One washer, used in two places on the float rod of a softener's brine valve, which makes 120,000 a year.

**Low on the rod**, it shuts off the refill when the float rises:
- it sits on a neck 3.4 mm across and 4 mm long, between a 9 mm head below and the 4 mm rod above, and is slid on over the rod;
- it closes a hole of 8 mm in a flat roof, through which the rod passes;
- guide ribs leave it a circle of 12.7 mm;
- mains pressure may push it up with 43 N.

**High on the rod**, it holds the float:
- it sits on a 3.4 mm spigot, down to a shoulder;
- the float's pocket is 11.4 mm across at its mouth, 11.2 mm at the bottom, 7 mm deep;
- the float pulls with about 1.5 N, and its trapped air must not leak out past the rod.

It lives in strong brine at room temperature.

Both places need soft rubber that stands brine, so it is EPDM, cut from 4 mm sheet on a steel-rule die. One size for both saves a second die and can't be mixed up.

The thickness fills the 4 mm neck, so the lower washer can't shift. Stretched on the neck, the 12 mm outside grows to 12.2 mm. It passes the guide ribs with 0.25 mm a side and overlaps the 8 mm hole by 2.1 mm all round. That ring is 67 mm², so 43 N presses it with 0.64 MPa on top of the water's own pressure.

On the spigot it grows to the same 12.2 mm, which is 0.8 to 1.0 mm oversize for the float's pocket. That holds the float and seals its top.

The 2.5 mm bore stretches by 36% on the 3.4 mm neck and spigot, and by 60% while it slides over the 4 mm rod. That stretch is the grip against the float's 1.5 N. It rests on friction alone, so it should be tested wet.

CAD program (FreeCAD, mm):

```python
"""Rod seal."""

import FreeCAD as App
import Part
from FreeCAD import Vector

ROD_SEAL_D = 12
ROD_SEAL_BORE = 2.5
ROD_SEAL_T = 4

body = Part.makeCylinder(ROD_SEAL_D / 2, ROD_SEAL_T)
bore = Part.makeCylinder(ROD_SEAL_BORE / 2, ROD_SEAL_T)
result = body.cut(bore)

Part.show(result)
```
